- Carries a 4 kg battery, 200 x 120 mm, on a drone's tank, and comes off with it. Straps up to 45 mm wide hold the battery.
- Datum: centre of the plate; y toward the far end.
- It lies on a flat floor, 198 wide, to y = 118. The floor has grooves for straps, 24 wide, at x = ±75.
- Far end: a fixed keeper with a tapered pocket, 24.4 wide at y = 112.5 and 20.4 at y = 121.5, under a lip.
- Near end: a turning catch, its hub 11.6 across, at (0, -133.5). Its wing presses on the plate. A lug of 8.1 radius, at 110° to 140° from x when shut, must turn 90° clockwise between stops. When shut, a 3 mm pip under the wing is at (12.5, -131).
- Keeper and catch suit plates up to 2 mm thick.
- Landing: 118 N. Rain must run off.
- 5,000 a year.

The tank's floor supports this part, so it needs little stiffness and can be a flat sheet. I laser-cut it from 1.9 mm aluminium 5052, which resists corrosion, and coat it. With no bends, every detail is free in the cutting path.

The plate is 186 x 225. At the far end a tongue tapers from 24 to 20, so it centres itself in the keeper with 0.2 a side. At the near end a wider tongue has an open notch, 12 across, which drops over the catch's hub. A 120° pocket beside the notch gives the 30° lug its 90° of travel, and its ends are the stops. A 3.2 hole takes the pip, so the catch clicks shut.

Two rows of strap slots on each side, at x = ±70 and ±80, leave 135 between them for the battery. The middle ones are 53 long, for a 45 mm strap. Eighteen slanted slots let rain through and save weight.

The model, in build123d:

```python
"""Battery plate."""

from build123d import *

STRAP_X = (70, 80)
PLATE_W, PLATE_L, PLATE_Y, PLATE_T = 186, 225, 9.5, 1.9
PLATE_TONGUES, FAR_TONGUE_HALF = (24, 9), (12, 10)
CHEVRONS, CHEVRON_PITCH, CHEVRON = 9, 21, ((17, -98.5), (52, -67.5))
STRAP_SLOTS, SLOT_W = ((-79.5, 37), (0, 53), (79.5, 37)), 5
PLATE_PLAY = 0.2  # all round the catch's hub, and in the keeper
CATCH_Y = -124
CATCH_D = 11.6
CATCH_TURN = 90
PIP_SPOT = (12.5, 2.5)
PIP_D = 3
STOP_R = 8.1
STOP_ARC = (110, 140)


def outline(points, radius=0.0):
    """A flat face through the points, with round corners."""
    turning = sum(a[0] * b[1] - b[0] * a[1] for a, b in zip(points, (*points[1:], points[0])))
    face = Face(Wire.make_polygon(points if turning > 0 else points[::-1]))
    return face.fillet_2d(radius, face.vertices()) if radius else face


def sector(r, start, end):
    """A slice of a disc, between two angles."""
    arc = Edge.make_circle(r, start_angle=start, end_angle=end)
    return Face(Wire([Edge.make_line((0, 0), arc @ 0), arc, Edge.make_line(arc @ 1, (0, 0))]))


def mirrored(half):
    """An outline from its right half."""
    return [*half, *((-x, y) for x, y in reversed(half) if x)]


def far_tongue(grow=0.0):
    """Tapered, so that it finds the keeper's middle; in the plate's frame."""
    (root, tip), y, length = FAR_TONGUE_HALF, PLATE_L / 2, PLATE_TONGUES[1]
    return outline(mirrored(((2 * root - tip + grow, y - length), (tip + grow, y + length + 2 * grow))), 1.5)


def plate_outline():
    """A notch in the near tongue fits the catch's hub, and has the stops for its lug."""
    x, y, near, catch = PLATE_W / 2, PLATE_L / 2, PLATE_TONGUES[0], CATCH_Y - PLATE_Y
    r = CATCH_D / 2 + PLATE_PLAY
    with BuildSketch(mode=Mode.PRIVATE) as plan:
        add(outline(mirrored(((27, -y - near), (39, -y), (x, -y), (x, y))), 5))
        add(far_tongue())
        with Locations((0, catch - near / 2)):
            SlotCenterToCenter(near, 2 * r, rotation=90, mode=Mode.SUBTRACT)
        fillet(plan.vertices().group_by(Axis.Y)[0].sort_by_distance((0, catch))[:2], 2.5)
        add(sector(STOP_R + PLATE_PLAY, STOP_ARC[0] - CATCH_TURN, STOP_ARC[1]).moved(Pos(0, catch)), mode=Mode.SUBTRACT)
    return plan.sketch.face()


PIP_HOLE, PIP_HOLE_SPOT = PIP_D + 0.2, (PIP_SPOT[0], PIP_SPOT[1] + CATCH_Y - PLATE_Y)


def plate_slots():
    """Ends of the drain slots, set in chevrons, and of the strap slots."""
    (x0, y0), (x1, y1) = CHEVRON
    for side in (1, -1):
        for k in range(CHEVRONS):
            yield (side * x0, y0 + k * CHEVRON_PITCH), (side * x1, y1 + k * CHEVRON_PITCH)
        for x in STRAP_X:
            for y, length in STRAP_SLOTS:
                yield (side * x, y - (length - SLOT_W) / 2), (side * x, y + (length - SLOT_W) / 2)


with BuildPart() as plate:
    with BuildSketch():
        add(plate_outline())
        for a, b in plate_slots():
            SlotCenterPoint((Vector(a) + Vector(b)) / 2, b, SLOT_W, mode=Mode.SUBTRACT)
        with Locations(PIP_HOLE_SPOT):
            Circle(PIP_HOLE / 2, mode=Mode.SUBTRACT)
    extrude(amount=PLATE_T)

result = plate.part
```
